An equilateral triangular toy tile, 65 mm between sharp corners, has two ABS shells of different see-through colours, and needs a frame between them that blocks the view from one to the other, locates three magnets and ties the shells together near each magnet, as a reserve against a 90 N pull should the outer seam split. Taking the tile's edge and mid-plane as datums, the shells leave a ring channel from 1.5 to 9.5 mm in, with floors at ±1.65 mm, each within 0.2 mm, half-round sides, 5 mm outer and 4 mm inner corners; whatever assembly consumes may project past the floors until then. The magnets, 4 mm across and 10 mm long, must turn freely on axes 3.15 mm in from each edge, within 1 mm of its middle, in cradles 14.9 mm long and 4.3 mm wide, and the yearly need is 1.2 million frames.

The gate settles one corner of this frame. It is injection moulded in white ABS, which is opaque and welds to the shells, and a gate stub can stand 0.5 mm proud, while the frame has only 0.2 mm of side play. So 0.8 mm is cut off one corner as a flat for the gate.

From there the flow meets in the opposite bar, behind a magnet notch, where the frame is only 3.8 mm wide. That is the price of a hidden corner gate. Welds on both faces bridge the line: U-shaped ridges round each notch, 0.7 mm high, of which 0.3 mm spans the floor gap and 0.4 mm melts. First shots must show that they fill. Each weld holds about 200 N as a rule (22 × 0.46 mm at 20 MPa). The widest gap, 0.5 mm, sets the height of the ridges: at 0.6 mm they would melt by only 0.1 mm there and each weld would hold about 50 N, short of the 90 N. At 0.7 mm they have 0.2 mm to melt, and each weld holds about 100 N there (22 × 0.23 mm at 20 MPa).

Notches 10.6 mm long give each magnet 0.6 mm of end play. The section is 7.6 × 2.7 mm, and the corners are hollowed from both faces to a 1.5 mm web to save plastic.

CAD program (CadQuery, mm):

```python
"""Triangle core. The origin is the tile's centre, on its mid-plane."""

from math import cos, radians, tan, sin
import cadquery as cq

MAGNET_D = 4
MAGNET_L = 10
POCKET_D, POCKET_L = MAGNET_D + 0.3, MAGNET_L + 0.6  # play to turn
SKIN = 1  # the wall round a pocket
EDGE = 65  # to the sharp corners
THICK = POCKET_D + 2 * SKIN
RIM = THICK / 2  # the rim is round about the magnet's axis, so a joint pulls the same at any fold
BAR = 11
WINDOW_CORNER = 2.5
WALL = 1.5
DRAFT = 2
SIDES, CORNER, RECESS_CORNER = 3, 6.5, 1.8  # the triangle, with a corner on +y
RECESS_GAP = 21
FLOOR = RIM - WALL
CORE_GAP = 0.3  # to each floor: height clearance, and room for the melt of its ridges
CORE_HALF = FLOOR - CORE_GAP
CORE_PLAY = 0.2  # to each rim
NOTCH_DEPTH, NOTCH_CORNER = SKIN + POCKET_D + CORE_PLAY, 0.3  # from the tile's edge
HOLLOW_INSET, HOLLOW_DRAFT = 3.7, 10  # its corners are hollowed to a web of one wall
GATE_FLAT = 0.8  # off one corner: the gate is cut there, and a vestige of 0.5 stays clear of both shells
RIDGE_TIP = 60
SEAL_L, SEAL_FROM, SEAL_TO, SEAL_CORNER = 17, 3.5, 6.6, 1  # a U along the edge, from and to so far inside it
SEAL_MELT = 0.4  # off the tip of each ridge, and still 0.2 at the widest gap; its foot stays and spans the gap
SEAL_H = CORE_GAP + SEAL_MELT

INRADIUS = EDGE / 2 / tan(radians(180 / SIDES))


def edges_at(inset):
    """The middle of each edge, so far inside it: x along the edge, y inward."""
    return [
        cq.Location((0, 0, 0), (0, 0, 1), k * 360 / SIDES) * cq.Location((0, inset - INRADIUS, 0))
        for k in range(SIDES)
    ]


def outline(depth, corner):
    """The tile's polygon, so far inside its edges, with rounded corners."""
    reach = (INRADIUS - depth) / cos(radians(180 / SIDES))
    angles = [radians(90 + k * 360 / SIDES) for k in range(SIDES)]
    points = [(reach * cos(a), reach * sin(a)) for a in angles]
    return cq.Sketch().polygon(points + points[:1]).vertices().fillet(corner).reset()


def frame(inset=0):
    """The tile's outline and window, both moved so far into the bar."""
    window = outline(BAR - inset, WINDOW_CORNER + inset)
    return outline(inset, CORNER - inset).face(window, mode="s")


def rounded_frame(inset, high):
    """Half a solid ring above the seam, with both rims fully rounded."""
    below = cq.Workplane("XY").rect(2 * EDGE, 2 * EDGE).extrude(-2 * high)
    return (
        cq.Workplane("XY", origin=(0, 0, -high))
        .placeSketch(frame(inset))
        .extrude(2 * high)
        .faces(">Z")
        .edges()
        .fillet(high)
        .cut(below)
    )


def corner_fields(inset):
    """An arrowhead in each corner of the triangle."""
    # the ends of the fields lie within the inradius, their outer corners beyond
    ends = cq.selectors.BoxSelector((-INRADIUS, -INRADIUS, -1), (INRADIUS, INRADIUS, 1))
    return (
        frame(inset)
        .push(edges_at(BAR / 2))
        .rect(RECESS_GAP, BAR, mode="s")
        .reset()
        .vertices(ends)
        .fillet(RECESS_CORNER)
        .reset()
    )


# an energy director along the seal, drawn as moulded: in the weld it melts down
seal = (
    cq.Workplane("XY", origin=(0, 0, CORE_HALF))
    .moveTo(-SEAL_L / 2, SEAL_FROM)
    .lineTo(-SEAL_L / 2, SEAL_TO - SEAL_CORNER)
    .tangentArcPoint((SEAL_CORNER, SEAL_CORNER))
    .lineTo(SEAL_L / 2 - SEAL_CORNER, SEAL_TO)
    .tangentArcPoint((SEAL_CORNER, -SEAL_CORNER))
    .lineTo(SEAL_L / 2, SEAL_FROM)
)
foot = SEAL_H * tan(radians(RIDGE_TIP / 2))
seal_ridge = (
    cq.Workplane(cq.Plane(origin=(-SEAL_L / 2, SEAL_FROM, CORE_HALF), xDir=(0, 0, 1), normal=(0, 1, 0)))
    .polyline([(0, -foot), (SEAL_H, 0), (0, foot)])
    .close()
    .sweep(seal)
)

ring = rounded_frame(WALL + CORE_PLAY, CORE_HALF)
tip = 2 * INRADIUS - CORNER - (WALL + CORE_PLAY)

# the notches end and back the pockets
notch = (
    cq.Workplane("XY")
    .placeSketch(cq.Sketch().rect(POCKET_L, 2 * NOTCH_DEPTH).vertices().fillet(NOTCH_CORNER).reset())
    .extrude(CORE_HALF, taper=-DRAFT)
)
for place in edges_at(0):
    ring = ring.cut(cq.Workplane(obj=notch.val().moved(place)))

# the gate's flat
gate = cq.Workplane("XY", origin=(0, tip, 0)).rect(BAR, 2 * GATE_FLAT).extrude(CORE_HALF, taper=-DRAFT)
ring = ring.cut(gate)

hollows = (
    cq.Workplane("XY", origin=(0, 0, CORE_HALF))
    .placeSketch(corner_fields(HOLLOW_INSET))
    .extrude(WALL / 2 - CORE_HALF, taper=HOLLOW_DRAFT)
)
ring = ring.cut(hollows)

for place in edges_at(0):
    ring = ring.union(cq.Workplane(obj=seal_ridge.val().moved(place)))

result = ring.union(ring.mirror("XY"), clean=False)
```
